In a delivery robot's locker a wall parts the parcels from a 60 mm deep space for electronics at the front. It fits between side plates 593.1 mm apart, from the floor to the roof's underside 487.3 above. On its front it carries a 120 x 70 circuit board with holes 110 x 60 apart, a router of 130 x 70 with M4 screws 146 apart, and a fuse box and a display controller, each 100 x 60 with M4 screws 116 apart. The heaviest weighs 0.4 kg. Leads run back to door locks on both sides: some near the roof, and some about 225 above the floor, just under a shelf. The locks' backs lie 268 mm from the middle. Parcels slide against its rear. 20 a year.

The wall is held along three edges, so 1.52 mm of 5052 sheet will do, laser cut flat and welded in. All its work lies in the holes.

The board sits in the middle, 253 mm above the floor, with the router above it at 373 and fuse box and controller below at 123, 150 mm to either side. That keeps all four units apart and the board near both bundles of lock leads. The sheet is too thin to tap, and M4 rivet nuts would stand about 8.5 mm out of the rear, where sliding parcels would catch on them. So the units' six holes are 4 mm, for flush-head M4 x 12 studs pressed in from the rear; the units go over the studs and are held by nuts. The board's holes are 4.2 mm for pressed-in standoffs, which end flush behind too.

Leads pass in four 22 mm holes with grommets, 250 mm from the middle. Their edges end at 261, clear of the locks. One pair lies 463 mm up and the other 225, just under the shelf.

CAD program (build123d, mm):

```python
"""Front divider, drawn flat: x from its middle, y up from the ground, with the locker's floor at y = 576.76, and z toward the front."""

from build123d import *

SKIN = [(90, 469, 470, 702, 172, 62), (150, 483, 487, 743, 188, 114), (205, 491, 496, 779, 194, 152), (265, 495, 501, 804, 197, 180),
        (335, 496, 503, 824, 197, 192), (395, 492, 503, 822, 197, 192), (437, 487, 502, 809, 194, 194), (467, 481, 499, 778, 188, 202),
        (496, 469, 496, 732, 180, 212), (521, 443, 492, 690, 174, 216), (543, 407, 481, 651, 162, 202), (559, 376, 448, 621, 136, 174),
        (569, 345, 362, 594, 70, 130)]
TRIM = 2.6
DECK_GAP = 0.4
FRAME_TOP = SKIN[-1][0] + DECK_GAP
DECK_Z = FRAME_TOP + TRIM
LOCKER_W = 650
ROOF_Z = 1066
WALL_T = 1.9
FLOOR_T = 4.76
JAMB_T = 3.04
THIN_T = 1.52
BAR = 25.4
MID_RAIL = 38.1
LOCKER_FLOOR, CEILING = DECK_Z + FLOOR_T, ROOF_Z - WALL_T
BAY_Z = (LOCKER_FLOOR + BAR, CEILING - BAR)
BAY_H, BAY_MID = BAY_Z[1] - BAY_Z[0], sum(BAY_Z) / 2
SMALL_H = (BAY_H - MID_RAIL) / 2
JAMB_X = LOCKER_W / 2 - BAR
INNER_X = JAMB_X - JAMB_T
WIRE_X = 250
WIRE_Z = (1040, BAY_Z[0] + SMALL_H)
WIRE_HOLE = 22
STUD_HOLE = 4  # for flush-head M4 studs, pressed in from the rear
CONTROL_BOX = (132, 104, 36)
LOCK_BOARD = (120, 70)
LOCK_BOARD_AT = (0, 830)
BOARD_INSET = 5
UNITS = {"Computer": ("nose", [(0, 640, 0)], (230, 160, 72), (123, 60)),
         "Inertial unit": ("nose", [(120, 752, 0)], (40, 40, 22), (28, 0)),
         "Ethernet switch": ("nose", [(-108, 752, 0)], (90, 50, 28), (53, 0)),
         "Converter 24 V": ("tail", [(-100, 600, 0)], (100, 70, 30), (58, 0)),
         "Converter 12 V": ("tail", [(-100, 685, 0)], (100, 70, 30), (58, 0)),
         "Contactor": ("tail", [(18, 590, 0), (18, 660, 0)], (54, 54, 62), (35, 0)),
         "Brake unit": ("tail", [(120, 627, 90)], (130, 70, 90), (73, 22)),
         "Branch fuses": ("tail", [(-105, 752, 0)], (70, 36, 26), (43, 0)),
         "Safety relay": ("tail", [(116, 735, 0)], (76, 46, 56), (46, 0)),
         "Traction drive": ("right", [(385, 0, 90)], (150, 120, 58), (83, 45)),
         "Steering drive": ("left", [(385, -70, 0)], (110, 66, 34), (63, 0)),
         "Control box": ("left", [(388, 45, 0)], CONTROL_BOX, (74, 38)),
         "Router": ("cavity", [(0, 950, 0)], (130, 70, 26), (73, 0)),
         "Locker fuses": ("cavity", [(-150, 700, 0)], (100, 60, 26), (58, 0)),
         "Display controller": ("cavity", [(150, 700, 0)], (100, 60, 20), (58, 0))}
CUT = Mode.SUBTRACT


def point(place, x=0, y=0, z=0):
    return (place * Pos(x, y, z)).position


def corners(x, y):
    return [(a * x, b * y) for a in (-1, 1) for b in ((-1, 1) if y else (0,))]


def board_holes(size):
    return corners(size[0] / 2 - BOARD_INSET, size[1] / 2 - BOARD_INSET)


def unit_holes(tray):
    """Where the units on a tray are screwed down."""
    return [tuple(point(Pos(x, y) * Rot(0, 0, turn), a, b))[:2] for on, places, _, ears in UNITS.values() if on == tray for x, y, turn in places for a, b in corners(*ears)]


def lock_board_holes():
    return [(LOCK_BOARD_AT[0] + x, LOCK_BOARD_AT[1] + z) for x, z in board_holes(LOCK_BOARD)]


def wire_holes(front):
    return [(s * WIRE_X, z) for s in (-1, 1) for z in WIRE_Z[:1 + front]]


front = True

with BuildPart() as wall:
    with BuildSketch():
        with Locations((0, BAY_MID)):
            Rectangle(2 * INNER_X, CEILING - LOCKER_FLOOR)
        with Locations(*wire_holes(front)):
            Circle(WIRE_HOLE / 2, mode=CUT)
        if front:
            with Locations(*lock_board_holes()):
                Circle(2.1, mode=CUT)
            with Locations(*unit_holes("cavity")):
                Circle(STUD_HOLE / 2, mode=CUT)
        else:
            with Locations((0, LOCKER_FLOOR)):
                Rectangle(THIN_T + 0.3, CEILING - LOCKER_FLOOR + 0.3, mode=CUT)  # only in the cross walls farther back, which are slotted onto a lengthwise one
    extrude(amount=THIN_T / 2, both=True)

result = wall.part
```
